The hand-cranked racking gear of a circuit breaker has two parallel 12 mm steel shafts, one of them with a worm, and needs five bearings in each breaker, 10,000 a year. Two sit in a blackened 3 mm steel panel and three in a zinc-plated 10 mm steel beam, both of which can be bored to suit; a gear, a 17 mm shaft collar or a washer runs against four of them, with its face 2.1 to 2.2 mm from the steel. The worm presses along its shaft with 2 kN either way and sideways with up to 850 N, turning slowly, with grease.

One bush should serve all five places, so the thinnest seat rules: the sleeve is 3 mm long, as the panel is thick. A 2 mm flange fills the gap to the running face and leaves 0.1 to 0.2 mm of play.

The flange takes the thrust. Under the 17 mm collar it offers 113 mm², so 2 kN gives 18 MPa. Sideways, 850 N on 12 × 5 mm of bore is 14 MPa. At hand speed, greased tin bronze CuSn12 carries both.

The sleeve is 16 mm outside with 0.05 mm of press, and the flange is 20 mm. Pressing closes the bore by about as much as the press, and the beam's zinc narrows the seat by another 0.02 mm. So I turn the bore 0.07 mm over size: it comes to size in the beam, and stays about 0.02 mm wide in the panel, which a slow, greased shaft allows. A small lead-in at the end starts it straight.

CAD program (CadQuery, mm):

```python
"""Worm bush."""

import cadquery as cq

PRESS = 0.05
AXLE_D = 12
BUSH_FLANGE = 2
BUSH_EASE = 0.07  # as in ISO 4379, a bush is bored over size and closes as it is pressed in; this suits the zinc-plated seats
SHEET = 3

bore = AXLE_D
outside = AXLE_D + 4
length = SHEET
lead = 0.3

flanged = (
    cq.Workplane("XY", origin=(0, 0, -BUSH_FLANGE))
    .circle((outside + 4) / 2)
    .extrude(BUSH_FLANGE)
    .faces(">Z")
    .workplane()
    .circle((outside + PRESS) / 2)
    .extrude(length)
    .faces("<Z or >Z")
    .edges()
    .chamfer(lead)
    .faces(">Z")
    .workplane()
    .hole(bore + BUSH_EASE)
)

result = flanged
```
